Four equal links carry the digging head of a dredging robot and keep it level as it rises, each swinging 30 degrees in all. From the rear pin's axis, the front pin lies 270 mm ahead; both pins are 20 mm across: a neck of 20.03 mm under the head is pressed into the near side of the link and keeps the pin from turning, the rest is 19.9 mm, and the nut draws its washer against the pin's own shoulder, 54.5 mm from the head. At each end the link straddles a knuckle 40 mm wide, rounded to 20 mm radius, with a bush 43 mm long. A lift cylinder lies over each upper link; at full lift the lower edge of its barrel's end comes to 25 mm above the pins' line, 13 mm behind the front pin. If the head jams while the cylinders pull, a link carries up to 20 kN along its length; a hose is tied to it halfway, it works in silt, and 240 are needed a year.

Each pin wants support on both sides of its knuckle, and 20 kN of thrust wants a section that won't buckle. A folded channel gives both from one sheet: two cheeks for the pins, joined by a web.

- The sheet is 4.76 mm S355, laser-cut and folded to 54 mm outside. That leaves 44.5 mm inside for the 43 mm bush.
- The web runs 25 mm above the pins' line, 5 mm clear of the knuckles. It stops 6 mm short of the rear pin and 36 mm short of the front one, so that at full lift it clears the cylinder by 6 mm.
- At a pin, 20 kN bears on 2 x 20 x 4.76 = 190 mm2, or 105 MPa. If the load pulls instead, the metal above and below the holes, 2 x 15 x 4.76 = 143 mm2, sees 140 MPa. At mid-length, where the tie's hole leaves 571 mm2, thrust (35 MPa) and the bending from the offset web (69 MPa) add up to about 104 MPa.

The pin holes are reamed in line after folding, because a fold shifts them. The channel is open underneath, so silt falls out. A 6 mm hole at mid-length takes the hose's tie.

The part in build123d (millimetres):

```python
"""Arm."""

from build123d import *

SHEET = 4.76
EDGE_BREAK = 0.3  # on the cut edges of the outline, which a hand meets
ARM_LONG = 270
ARM_WIDE = 54
ARM_EAR = 18
ARM_WEB = 25
ARM_BEND = 7
WEB_ENDS = (6, 36)
PIN_D = 20


def contour(*corners, plane=Plane.XY, cut=fillet):
    """A face through (x, y) corners; a third number rounds that corner."""
    points = [c[:2] for c in corners]
    if sum(a[0] * b[1] - a[1] * b[0] for a, b in zip(points, points[1:] + points[:1])) < 0:
        points.reverse()
    with BuildSketch(plane) as sketch:
        Polygon(*points, align=None)
        for x, y, size in (c for c in corners if len(c) > 2):
            cut(sketch.vertices().sort_by_distance((x, y, 0))[0], size)
    return sketch.sketch


def folded(points, thick, radius, plane=Plane.XY):
    """The section of a folded sheet whose metal lies to the left of the line through the points."""
    ways = [(Vector(b) - Vector(a)).normalized() for a, b in zip(points, points[1:])]
    near, far = [], []
    for point, a, b in zip(points, ways[:1] + ways, ways + ways[-1:]):
        other = Vector(point) + Vector(-a.Y - b.Y, a.X + b.X) * (thick / (1 + a.dot(b)))
        turn = a.cross(b).Z
        radii = [(), ()] if abs(turn) < 1e-9 else [(radius + thick,), (radius,)][:: 1 if turn > 0 else -1]
        near.append((*point, *radii[0]))
        far.append((other.X, other.Y, *radii[1]))
    return contour(*near, *far[::-1], plane=plane)


def discs(points, d, plane=Plane.XY):
    with BuildSketch(plane) as sketch:
        with Locations(*points):
            Circle(d / 2)
    return sketch.sketch


def holes(points, d, plane=Plane.XY, depth=None):
    """Holes down from the plane, or right through both ways."""
    extrude(discs(points, d, plane), -depth if depth else 1000, both=not depth, mode=Mode.SUBTRACT)


def arm_blank():
    """A channel along y from its rear pin, open underneath."""
    half, top = ARM_WIDE / 2, ARM_WEB + SHEET
    with BuildPart() as part:
        extrude(folded([(half, -ARM_EAR), (half, top), (-half, top), (-half, -ARM_EAR)], SHEET, ARM_BEND, Plane.XZ.offset(-ARM_EAR)), ARM_LONG + 2 * ARM_EAR)
        with BuildSketch(Plane.YZ):
            with Locations((-ARM_LONG / 2, -0.5)):
                SlotOverall(ARM_LONG + 2 * ARM_EAR, 2 * ARM_EAR - 1)
            with Locations((-WEB_ENDS[0], 0)):
                Rectangle(ARM_LONG - sum(WEB_ENDS), top + 2, align=(Align.MAX, Align.MIN))
        extrude(amount=ARM_WIDE, both=True, mode=Mode.INTERSECT)
        holes([(0, 0), (-ARM_LONG, 0)], PIN_D, Plane.YZ)
        holes([(-ARM_LONG / 2, -6)], 6, Plane.YZ)  # for a hose tie
    return part.part


blank = arm_blank()
thick = SHEET

def through(edge):
    return abs(edge.length - thick) < 1e-3
with BuildPart() as part:
    add(blank)
    cut_faces = part.faces().filter_by(lambda face: len(face.edges().filter_by(through)) > 1)
    chamfer([edge for edge in cut_faces.edges() if not through(edge)], EDGE_BREAK)

result = part.part
```
